Two booms carry the rotors of a vertical take-off drone, 300 a year. Measured from the rear end, two M3 bolts 25 mm apart hold a lift motor at 21 mm and another at 695 mm; the rear wing's seat covers 250 to 458 mm with M4 bolts at 273 and 370 mm, the front wing's seat has M4 bolts at 961 and 1,044 mm, and an 18.4 mm square plug enters the front end at 1,253 mm, with M3 bolts from below at 1,200 and 1,240 mm. The rotors lift with up to 38 N at 695 mm and 44 N at 1,299 mm, and at 21 mm with 24 N, to be reckoned as 37 N because that end swings most; seats and motor mounts fit a 20 mm square, and cables with 15 x 5.5 mm plugs come down from the rear seat at 398 mm and leave sideways at 628, 846 and 1,108 mm, while the rear lift motor's leads enter sideways at 498 mm and leave at 71 mm.

The front rotor sets the bending: 44 N x 255 mm = 11.2 N·m at the bolt at 1,044 mm. A 20 mm square tube with a 0.7 mm wall keeps about 267 mm³ beside its bolt holes there, so the stress is 42 MPa, far below the yield of 6061-T6. The tube weighs about 180 g, and its 18.6 mm bore takes the plug.

Thin walls would crush under the through bolts. So each of those holes is opened to 6.1 mm in one wall, to let in a 6 mm sleeve that takes the clamping.

The cable slots, 22 x 7 mm, lie at mid-height of the side walls, where bending stress is least. The large opening for the cables, 36 x 16 mm, is in the top wall at 398 mm, inside the rear seat. About 160 mm³ remain there. Even if the rear end's full 37 N x 252 mm = 9.3 N·m reached it past the seat's bolts, the stress would be about 58 MPa, still far below yield.

I saw the tube to length, mill the slots through both walls at once and drill in a jig, so nothing needs a mould.

The part in OpenSCAD (millimetres):

```openscad
// Boom. X points forward and Z up; the rear end is at x = -670, so add 670 to x for the distance from the rear end.

$fn = 96;
eps = 0.01;

GLUE = 0.1; // bond line
// clearance holes
CLEAR_3 = 3.4;
CLEAR_4 = 4.5;
SEAT_BOLTS_FRONT = [374, 291];
SEAT_BOLTS_REAR = [-300, -397];
BOOM = 20;
BOOM_WALL = 0.7;
BOOM_X = [-670, 583];
BOOM_SLOTS = [438, 176, -42, -172, -599];
BOOM_SLOT = [22, 7];
SLEEVE_D = 6;
FEED_SLOT = [36, 16];
FEED_X = -272; // where the cables drop from the rear wing into the boom
LIFT_X = [25, -649]; // middle, rear
MOTOR_PCD = 25;
TILT_X = 629;
PLUG_BOLTS = [-59, -99];

// x, clearance hole and side of the head (1: on top) of the bolts that pass through the boom in sleeves
boom_bolts = [
    for (x = SEAT_BOLTS_FRONT) [x, CLEAR_4, 1],
    for (x = SEAT_BOLTS_REAR) [x, CLEAR_4, -1],
    for (x = LIFT_X, s = [1, -1]) [x + s * MOTOR_PCD / 2, CLEAR_3, -1]
];

module rounded_rectangle(size, radius) {
    offset(r = radius)
        square([size[0] - 2 * radius, size[1] - 2 * radius], center = true);
}

module tube() {
    translate([BOOM_X[0], 0, 0])
        rotate([90, 0, 90])
            linear_extrude(BOOM_X[1] - BOOM_X[0])
                difference() {
                    rounded_rectangle([BOOM, BOOM], BOOM_WALL);
                    square(BOOM - 2 * BOOM_WALL, center = true);
                }
}

module side_slot() {
    rotate([90, 0, 0])
        linear_extrude(BOOM + 2 * eps, center = true)
            hull()
                for (s = [1, -1])
                    translate([s * (BOOM_SLOT[0] - BOOM_SLOT[1]) / 2, 0])
                        circle(d = BOOM_SLOT[1]);
}

// The sleeve enters opposite the head and stops at the wall under the head.
module sleeve_hole(clearance, side) {
    rotate([side > 0 ? 0 : 180, 0, 0]) {
        translate([0, 0, -BOOM / 2 - eps])
            cylinder(h = BOOM / 2 + eps, d = SLEEVE_D + GLUE);
        translate([0, 0, -eps])
            cylinder(h = BOOM / 2 + 2 * eps, d = clearance);
    }
}

difference() {
    tube();

    for (x = BOOM_SLOTS)
        translate([x, 0, 0])
            side_slot();

    for (bolt = boom_bolts)
        translate([bolt[0], 0, 0])
            sleeve_hole(bolt[1], bolt[2]);

    for (x = PLUG_BOLTS)
        translate([TILT_X + x, 0, -BOOM / 2 - eps])
            cylinder(h = 2 * BOOM_WALL + eps, d = CLEAR_3);

    translate([FEED_X, 0, 0])
        linear_extrude(BOOM)
            rounded_rectangle(FEED_SLOT, 5);
}
```
